The gantry of a small laser engraver is a beam carried by a sliding carriage at each end. This piece joins the beam's right end to its carriage, and holds the tensioner of the belt that runs along the beam.

Datum: middle of the carriage's flat top; x outward, y to the rear, z up.

- Carriage: four M3 threads at x = ±11.5, y = ±22.
- Beam: 28 wide, centred on y = 33, ending at x = -18, with M4 threads in its underside at x = -29 and -38.
- Belt line: y = 9, z = 15.5. The idler's fork is drawn outward by an M4 screw on that line, with up to 80 N.
- The fork's back is at x = 4.5. Leave 5 mm behind it for a nut and take-up.
- A tongue on the fork, 6 x 2, centred at y = -3, z = 9.3, must slide but not turn.
- A fixed wall stands at x = 18.5 along the whole travel. Through a slot in it, a key reaches the M4 screw in one part of the travel.
- 1,200 a year.

One flat plate can lie between carriage and beam, and a lug folded up from it can take the belt's pull. That saves a separate bracket, so the piece is laser cut from DC01, folded once and powder coated.

The lug sets the thickness. 80 N acts 13.5 mm above the plate's upper face, on a lug 25 wide: 80 x 13.5/(25 x 2²/6) = 65 MPa with 2 mm sheet. With 1.5 mm it would be 115 MPa, too near the yield of this soft steel.

The lug's inner face is at x = 10, which leaves 5.5 behind the fork. Its outer face at 12 leaves 6.5 to the wall for the screw's head. Beside the 4.5 mm screw hole is a slot of 6.4 x 2.4 for the tongue, masked during coating so that its 0.4 of play remains.

The plate is cut away round the lug's foot, with 2 mm of relief at each end of the fold. Its outer edge stops at x = 16, clear of the wall.

CAD program (build123d, mm):

```python
"""Right end plate. Its lug takes the screw that tensions the X belt, and the tongue of the idler's fork.

Drawn in the machine's x and y, with z from the plate's underside: the brief's datum lies at (510, 185, 0).
"""

import math
from build123d import *

STEEL = 2
MIDDLE = 303  # the frame is symmetric about this x
FRAME_HALF = 165
ROD_HALF = 207
ROD_Z = 170
CAR_Y = 185
CAR_W = 30
CAR_HIGH = 18
CAR_SCREWS = [(x, y) for x in (-11.5, 11.5) for y in (-22, 22)]
PULLEY_MID = 11.5  # from the hub's end to the middle of the teeth
FORK_GAP = 10.4
TONGUE_AT = 12
TONGUE_W = 6
TONGUE_PLAY = 0.4
TONGUE_LEG, TONGUE_SLOT = (FORK_GAP + STEEL) / 2, (TONGUE_W + TONGUE_PLAY, STEEL + TONGUE_PLAY)
PLATE_Z = ROD_Z + CAR_HIGH  # underside of the gantry's end plates
BEAM_Y = 218
BEAM_W = 28
BEAM_Z = PLATE_Z + STEEL
BEAM_SCREWS = (178, 169)
X_MOTOR_AT = (58, 194)
X_BELT_Z = BEAM_Z + 2 + PULLEY_MID
X_LUG = 522
UP = (0, 0, 1)
RIGHT = (1, 0, 0)
REAR = (0, 1, 0)
CLEAR = {2: 2.4, 3: 3.4, 4: 4.5, 5: 5.5, 8: 9}  # clearance holes; a tapped hole is drawn at the thread's size


def sin(angle):
    return math.sin(math.radians(angle))


def cos(angle):
    return math.cos(math.radians(angle))


def tan(angle):
    return sin(angle) / cos(angle)


def outline(*corners):
    """A closed sketch through corners (x, y), or (x, y, radius) where they are rounded."""
    points, edges, ends = [Vector(c[0], c[1]) for c in corners], [], []
    for k, (corner, point) in enumerate(zip(corners, points)):
        back, on = (points[k - 1] - point).normalized(), (points[(k + 1) % len(points)] - point).normalized()
        reach = corner[2] / tan(back.get_angle(on) / 2) if len(corner) > 2 else 0
        ends.append((point + back * reach, point + on * reach))
        if reach:
            edges.append(Edge.make_tangent_arc(ends[-1][0], -back, ends[-1][1]))
    edges += [Edge.make_line(a[1], b[0]) for a, b in zip(ends, ends[1:] + ends[:1]) if (a[1] - b[0]).length > 1e-6]
    return Face(Wire(edges))


def strip(t, *corners, r=None):
    """Section of a bent sheet, t thick to the left of the corners. The inside radius is r, or a corner's third number."""
    points = [Vector(c[0], c[1]) for c in corners]
    ways = [(b - a).normalized() for a, b in zip(points, points[1:])]
    near, far = [], []
    for corner, point, a, b in zip(corners, points, ways[:1] + ways, ways + ways[-1:]):
        turn, inside = a.cross(b).Z, corner[2] if len(corner) > 2 else r or t
        other = point + Vector(-a.Y - b.Y, a.X + b.X) * (t / (1 + a.dot(b)))
        radii = (0, 0) if abs(turn) < 1e-9 else (inside + t, inside) if turn > 0 else (inside, inside + t)
        near.append((point.X, point.Y, radii[0]))
        far.append((other.X, other.Y, radii[1]))
    return outline(*near, *far[::-1])


def span(x0, x1, y0, y1, r=0):
    return outline((x0, y0, r), (x1, y0, r), (x1, y1, r), (x0, y1, r))


def rect(size, centre=(0, 0), r=0):
    return span(centre[0] - size[0] / 2, centre[0] + size[0] / 2, centre[1] - size[1] / 2, centre[1] + size[1] / 2, r)


def disc(d, centre=(0, 0)):
    return Face(Wire.make_circle(d / 2, Plane((*centre, 0))))


def pad(axis, start, end, *sketches, mode=Mode.ADD, frame=Location()):
    """Extrudes sketches along an axis from start to end. They are drawn in y-z, x-z or x-y."""
    plane, way = {"x": (Plane.YZ.offset(start), RIGHT), "y": (Plane.XZ.offset(-start), REAR), "z": (Plane.XY.offset(start), UP)}[axis]
    turned_way = (Location((0, 0, 0), frame.orientation) * Location(way)).position * math.copysign(1, end - start)
    extrude([frame * plane.location * sketch for sketch in sketches], abs(end - start), turned_way, mode=mode)


def cut(axis, start, end, *sketches, frame=Location()):
    pad(axis, start, end, *sketches, mode=Mode.SUBTRACT, frame=frame)


def holes(axis, start, end, d, centres, frame=Location()):
    cut(axis, start, end, *[disc(d, centre) for centre in centres], frame=frame)


def shifted(points, by):
    return [(x + by[0], y + by[1]) for x, y in points]


inner, outer, back, y = MIDDLE + FRAME_HALF - 2, MIDDLE + ROD_HALF + CAR_W / 2 + 1, BEAM_Y + BEAM_W / 2, X_MOTOR_AT[1]
with BuildPart() as plate:
    pad("z", 0, STEEL, outline((492, 156, 3), (outer, 156, 3), (outer, back, 3), (inner, back, 3), (inner, 204, 3), (492, 184, 3)))
    cut("z", 0, STEEL, span(X_LUG - 2 * STEEL - 1.5, outer, y - TONGUE_AT - 9, y + 8))
    pad("y", y - TONGUE_AT - 7, y + 6, strip(STEEL, (X_LUG - 10, 0), (X_LUG, 0), (X_LUG, X_BELT_Z - PLATE_Z + 6)))
    holes("x", X_LUG - STEEL, X_LUG, CLEAR[4], [(y, X_BELT_Z - PLATE_Z)])
    cut("x", X_LUG - STEEL, X_LUG, rect(TONGUE_SLOT, (y - TONGUE_AT, X_BELT_Z - PLATE_Z - TONGUE_LEG)))
    holes("z", 0, STEEL, CLEAR[3], shifted(CAR_SCREWS, (MIDDLE + ROD_HALF, CAR_Y)))
    holes("z", 0, STEEL, CLEAR[4], [(MIDDLE + x, BEAM_Y) for x in BEAM_SCREWS])

result = plate.part
```
